A pan closes the underside of a packing machine's rear half and catches crumbs and drips; it carries no other load, sees daily rinsing, and is needed 12 times a year. Take the front cross tube's axis as zero: further 50 mm wide tubes cross at 480, 830 and 1,015 mm, all with their undersides at the pan's top face, and the side rails' inner faces lie 390 mm either side of the centre. Waste drops through an area from 130 to 275 mm back and 183 to 335 mm to the near side, and from 780 mm back, panel flanges at the pan's level leave only 393 mm to each side.

With nothing to carry, the pan can be a flat 0.8 mm sheet of 304, laser cut and welded up against the tubes. It starts on the front tube's axis and is 1,000 mm long, so that it laps the last cross tube, whose front face is at 990 mm, by 10 mm and is welded there too. A pan of 985 mm would end 5 mm short of that face, and the gap across the whole rear edge would let crumbs and drips through.

Over the first 755 mm it is 800 mm wide, which laps each side rail by 10 mm for welding. It then narrows to 776 mm and passes the panel flanges with 5 mm on each side. There it hangs from the cross tubes at 830 and 1,015 mm, with a 2 mm slit beside each side rail. These slits let drips through, so once the pan is welded in, both must be closed with a bead of food-grade sealant.

The opening is 145 x 152 mm, the size of the waste area, with 5 mm corners. The sheet has no fall, and the cross tubes at 480 and 830 mm lie across it as dams. Only in front of the 480 mm tube can rinse water be wiped towards the opening; behind it, the water must be mopped up.

The part in OpenSCAD (millimetres):

```openscad
// Floor pan. X runs to the rear from the machine's front, so the front cross tube's axis is at x = 1020; -Y is the near side, and the top face is z = 0.

$fn = 96;

SKIN = 0.8;
eps = 0.01;

LENGTH = 2060;
HALF_WIDTH = 440;
TUBE = 50;
INNER_Y = HALF_WIDTH - TUBE;
DROP_X = 235;
SILL_CROSS_X = 1020;
WASTE_X = [1150, 1295];
WASTE_Y = [-335, -183];

step = LENGTH - DROP_X - TUBE;
wide = INNER_Y + 10;
narrow = INNER_Y - 2;
side = [
    [SILL_CROSS_X, wide],
    [step, wide],
    [step, narrow],
    [LENGTH - TUBE + 10, narrow]  // laps the last cross tube by 10
];

function rect(u0, u1, v0, v1) = [[u0, v0], [u1, v0], [u1, v1], [u0, v1]];

// An outline with rounded corners, inner and outer, extruded along Z.
module prism(lo, hi, outline, radius) {
    translate([0, 0, lo])
        linear_extrude(height = hi - lo)
            offset(r = radius)
                offset(r = -2 * radius)
                    offset(delta = radius)
                        polygon(outline);
}

difference() {
    prism(-SKIN, 0, concat(side, [for (i = [3:-1:0]) [side[i][0], -side[i][1]]]), 5);
    prism(-SKIN - eps, eps, rect(WASTE_X[0], WASTE_X[1], WASTE_Y[0], WASTE_Y[1]), 5);
}
```
